A 6 mm signal cable leaves a motor cover through a rubber grommet. Design the piece that keeps the grommet in its seat when someone pulls the cable with 50 N.

The datum is the cable's axis, square to a flat face 32 mm wide and 17 mm long. It lies midway across the width, and 8 mm from one end of the length. The grommet's seat in that face is 9 mm across. Two M2 threads lie 9 mm either side of the axis, along the 32 mm width. A stop ring, 8 mm across, is crimped on the cable behind the grommet and pushes on it. The place sees oil mist and up to 40 °C plus the motor's own warmth. The cable's jacket must not be cut. We need 400 a year.

A flat piece with three holes is enough, so it is laser-cut from acetal sheet with no tooling. Acetal stands oil and is kinder to the jacket than a metal edge.

The plate is 30 × 14 mm, which leaves a margin on the face all round. Its 6 mm hole fits the cable and covers the rim of the 9 mm seat, so neither the grommet nor the 8 mm stop ring can follow the cable out. The screw holes are 2.4 mm, 18 mm apart.

Thickness comes from the pull. As a beam between the screws, 50 N gives 50 × 18 / 4 = 225 N mm. Beside the hole 8 mm of width is left, and at 2.5 mm thick the stress is 225 / (8 × 2.5² / 6) = 27 MPa, under half of what acetal yields at. The corners are rounded to 1 mm.

The model, in CadQuery:

```python
"""Outlet plate."""

import cadquery as cq

CLEAR = {2: 2.4, 2.5: 2.9, 3: 3.4, 4: 4.5, 5: 5.5}
PLATE_W = 30
PLATE_L = 14
PLATE_T = 2.5
PLATE_SCREWS = 18
RESOLVER_CABLE_D = 6


plate = (
    cq.Workplane("XY")
    .rect(PLATE_W, PLATE_L)
    .extrude(PLATE_T)
    .edges("|Z")
    .fillet(1)
    .cut(cq.Workplane("XY").circle(RESOLVER_CABLE_D / 2).extrude(PLATE_T))
    .cut(
        cq.Workplane("XY")
        .rarray(PLATE_SCREWS, 1, 2, 1)
        .circle(CLEAR[2] / 2)
        .extrude(PLATE_T)
    )
)

result = plate
```
